- Fixing point inside a 3 mm ABS cover that closes one end of a robot's cabinet. Two covers with four points each: 1600 a year.
- Datum: the screw's axis, and the boss's face toward the plate.
- The cover's inner surface stands 15 mm from the axis, upright. A locating seat up to 0.5 deep can be cut in it.
- Lower points rest on a metal plate and are screwed from below; upper ones hang 2 mm under another plate and float on a shoulder screw. Both use M4.
- The cover is pushed on horizontally, so the points must find their way between the plates.
- Load: 150 N in any direction at the screw.
- Covers come off for service, so threads must last.

A formed cover can't have bosses of its own, so these are separate blocks cemented inside. ABS on ABS bonds with solvent cement and expands with the cover.

The worst load is 150 N along the screw, 15.5 mm from the joint at the bottom of its seat: 2.3 N m. A cemented face of 50 x 12 mm sees about 2 MPa from it. The width adds glue area without taking height. The corners have a 4 mm radius, so a router can cut a matching seat.

The block is 25 deep and reaches 9.5 past the screw's axis. The edges of that leading face are chamfered 2 mm, so it slips between the plates. A 5 mm hole right through takes a brass insert from either side, as ABS threads would wear out. One shape serves upper and lower points. It is routed from plate, which needs no mould.

The model, in OpenSCAD:

```openscad
// Shell boss. Its screw lies on z, and its cemented face looks toward +y.

$fn = 96;

boss_w = 50;
boss_h = 12;
boss_t = 25;
boss_r = 4;
boss_screw = 15.5;
boss_lead_in = 2;
insert_d = 5;
eps = 0.01;

// Stands an XY profile upright at y; it extrudes toward -y.
module across(y) {
    translate([0, y, 0]) rotate([90, 0, 0]) children();
}

// One rounded corner of the block, with the lead-in at its far end.
module corner() {
    cylinder(h = boss_t - boss_lead_in, r = boss_r);
    translate([0, 0, boss_t - boss_lead_in])
        cylinder(h = boss_lead_in, r1 = boss_r, r2 = boss_r - boss_lead_in);
}

module boss() {
    difference() {
        across(boss_screw)
            hull()
                for (x = [-boss_w / 2 + boss_r, boss_w / 2 - boss_r],
                     y = [boss_r, boss_h - boss_r])
                    translate([x, y, 0]) corner();
        translate([0, 0, -eps])
            cylinder(h = boss_h + 2 * eps, d = insert_d);
    }
}

boss();
```
